Reagent leaves a bottle-top dispenser through this part and falls into a flask. Distances are from the pump's upright axis, heights from the bench.

- Inlet: a level socket at 279.5 mm height, 4.9 mm bore, its floor 52.5 mm out and 11 mm deep. A cone squeezes the socket's nose onto the part.
- A holder carries it outwards through a bore that narrows to 5.6 mm. A bed of 12.2 mm radius then supports the underside of a bend to 83° below level.
- Below the bend it passes an upright 7 mm guide hole centred 112.7 mm out.
- Outlet: 115.5 mm out and 230 mm high, above a flask 180 mm high. A cap with a tapered bore, 4.9 to 5.3 mm, slides 6 mm on and wedges.
- Up to 0.2 MPa if the outlet is blocked.
- Water, ethanol, strong acids; no metal; steam at 121 °C.
- 5,000 a year.

One bent tube takes the liquid from the socket to the flask without a joint on the way. FEP resists the acids and the steam. It is extruded as plain tube, cut, and formed warm.

- The outside is 5 mm: 0.1 mm over the socket, so it is a push fit before the cone clamps it, and a size on which the cap can wedge.
- The bore is 3.5 mm. With a 0.75 mm wall, a blocked outlet gives a hoop stress of 0.2 × 1.75/0.75 = 0.5 MPa.
- The bend has a 15 mm radius on its centre line. Its underside then runs at 12.5 mm, just clear of the holder's bed. Three tube diameters is also gentle enough to form without flattening.
- The bend turns 83°, so the outlet points almost straight down but slightly away from the instrument.
- The tip ends 50 mm above the flask, which can be slid under it.

The part in CadQuery (millimetres):

```python
"""Delivery pipe. The origin is on the socket's axis, 61 mm out from the pump's axis and 279.5 mm above the bench; X points outwards, Z up."""

from math import cos, radians, sin, tan
import cadquery as cq

DRAW = 0.5
CORE_END = 13.5
TUBE_DEPTH = 8
TUBE_D, TUBE_BORE = 5, 3.5
HOLDER_X = CORE_END + DRAW
BEND_X = 48.5
BEND_R = 15
BEND_ANGLE = 83
TIP_AT = 49.5


def down_guide(distance):
    """A point (x, z) on the centre line of the pipe's lower leg, measured from where it would cross that of the level leg."""
    return BEND_X + distance * cos(radians(BEND_ANGLE)), -distance * sin(radians(BEND_ANGLE))


TUBE_START = CORE_END - TUBE_DEPTH - HOLDER_X

leg = BEND_R * tan(radians(BEND_ANGLE) / 2)
path = (
    cq.Workplane("XZ")
    .moveTo(TUBE_START, 0)
    .lineTo(BEND_X - leg, 0)
    .tangentArcPoint(down_guide(leg), relative=False)
    .lineTo(*down_guide(TIP_AT))
    .wire()
)

result = (
    cq.Workplane("YZ", origin=(TUBE_START, 0, 0))
    .circle(TUBE_D / 2)
    .circle(TUBE_BORE / 2)
    .sweep(path)
)
```
